Two of these line up each tool on a robot tool changer, so we need 1,000 a year.

Take the top of the changer's steel plate as zero. The plate is 3.2 thick and has a 3 H6 hole with a 0.2 deep countersink. Below it, the aluminium housing has a 3 mm hole that ends at 7.4. The pin must stay in the plate when the plate is lifted off, and must also locate the plate in the housing.

Above the plate, the tool brings a hardened bush of 3.7 mm bore, at least 5.5 deep. The robot may arrive 0.7 mm off centre. Seated, the tool has to repeat within 0.02 mm. Each pin takes 200 N sideways, and sees thousands of changes.

The bush wears on the pin at every change, so the pin is O1 tool steel, turned, hardened and ground.

The head has a 3.69 mm land only 1.3 high, which sets the tool's place. Above it the head tapers to 1.9 at a height of 4.8. In the 3.7 mm bush that gives (3.7 − 1.9) / 2 = 0.9 mm of catch for the 0.7 mm error.

A land of 3.7 mm would have no play in a bush of the same size, so the tool could jam on it. The land is therefore ground to 3.691–3.696 (g5), and drawn at the middle of that. In a bush of 3.700–3.708 (H6) that leaves 0.004 to 0.017 mm of play, within the 0.02 mm allowed.

The shank has two diameters. The first 2.8 mm measure 3.02 and press into the plate. The rest, down to 7, measures 2.98 and slides into the housing, so the plate lifts off with its pins. The head's shoulder sets the height.

The worst load acts at the top of the land, 1.5 mm above the supported shank: 200 × 1.5 / 2.70 = 111 MPa, which is low for hardened steel.

The part in OpenSCAD (millimetres):

```openscad
// Locating pin.

$fn = 96;

CHANNEL_DEEP = 3;
PRESS = 0.02;
LEAD_IN = 0.3;
PLATE_TOP = 0.2;
PIN_D = 3.6935;  // middle of 3.691 to 3.696 (g5), to slide in the tool's 3.7 H6 bush
PIN_TIP_D = 1.9;
PIN_TIP_ROUND = 0.4;
PIN_H = 4.8;
PIN_LAND = 1.3;
PIN_CENTRE_D = 0.8;
PIN_SHANK_D = 3;
PIN_SHANK_L = 7;

PIN_SEAT = -(CHANNEL_DEEP + PLATE_TOP - 0.4);
PIN_TAPER = atan((PIN_D - PIN_TIP_D) / 2 / (PIN_H - PIN_LAND));  // half angle of the tapered nose

// Points of an arc about c, from angle a to angle b.
function arc(c, r, a, b, steps = 24) =
    [for (i = [0:steps]) let (t = a + (b - a) * i / steps) c + r * [cos(t), sin(t)]];

// The half section, as (radius, z) points.
PIN_PROFILE = concat(
    [[PIN_CENTRE_D / 2, PIN_H]],
    arc([PIN_TIP_D / 2 - PIN_TIP_ROUND * tan((90 - PIN_TAPER) / 2), PIN_H - PIN_TIP_ROUND],
        PIN_TIP_ROUND, 90, PIN_TAPER),
    [
        [PIN_D / 2, PIN_LAND],
        [PIN_D / 2, 0],
        [(PIN_SHANK_D + PRESS) / 2, 0],
        [(PIN_SHANK_D + PRESS) / 2, PIN_SEAT],
        [(PIN_SHANK_D - PRESS) / 2, PIN_SEAT - 0.2],
        [(PIN_SHANK_D - PRESS) / 2, LEAD_IN - PIN_SHANK_L],
        [PIN_SHANK_D / 2 - LEAD_IN, -PIN_SHANK_L],
        [0, -PIN_SHANK_L],
        [0, PIN_H - PIN_CENTRE_D / 2]
    ]
);

module pin() {
    rotate_extrude()
        polygon(PIN_PROFILE);
}

pin();
```
